This ring is the soft sealing face of a gas valve that shuts a million times a year, at up to 150 °C, against vacuum to 15 bar of nitrogen, and that also carries ozone, water vapour or trimethylaluminium. It lies in a steel groove from 4.8 to 8 mm across; measured from the groove's floor, the inner wall is 1.25 mm high and the outer 1.35 mm, and the outer wall is thin enough to be bent inward. Two metal sheets, 0.2 mm together, are pressed onto it by a crowned button of 45 mm radius, whose lowest point stops 1.55 mm above the floor, with up to 276 N; 3,000 rings a year.

PFA resists these gases at 150 °C and is soft enough to seal under a thin metal sheet. Its weakness is creep, so the shape leaves little of it unsupported.

The sealing band runs from the 4.8 mm bore to a 7 mm crest, 20.4 mm², which puts 276 / 20.4 = 13.5 MPa on it at worst. At 1.49 mm high, the crest stands only 0.14 mm above the outer wall. The face dips 0.07 mm toward the bore, following the button's crown, so the whole band bears.

Outside, the ring is full width for 0.7 mm and then tapers from 8 to 7 mm. The wall is bent over that shoulder and holds the ring down. Chamfers of 0.15 mm underneath lead it into the groove. It is turned from rod, with the seal face cut first rather than left from parting.

The model, in CadQuery:

```python
"""Seat."""

import cadquery as cq

CROWN_R = 45
SEAT_ID, SEAT_OD, SEAT_CREST_D = 4.8, 8, 7
SEAT_H = 1.49
SEAT_SHOULDER = 0.7
SEAT_LEAD = 0.15


def crown(d):
    """Rise of the button's face at a diameter."""
    return d**2 / (8 * CROWN_R)


def turned(profile):
    """Revolves a half section of (diameter, z) points about z."""
    return (
        cq.Workplane("XZ")
        .polyline([(d / 2, z) for d, z in profile])
        .close()
        .revolve(360, (0, 0, 0), (0, 1, 0))
    )


dish = crown(SEAT_CREST_D) - crown(SEAT_ID)
result = turned(
    [
        (SEAT_ID, SEAT_LEAD),
        (SEAT_ID + 2 * SEAT_LEAD, 0),
        (SEAT_OD - 2 * SEAT_LEAD, 0),
        (SEAT_OD, SEAT_LEAD),
        (SEAT_OD, SEAT_SHOULDER),
        (SEAT_CREST_D, SEAT_H),
        (SEAT_ID, SEAT_H - dish),
    ]
)
```
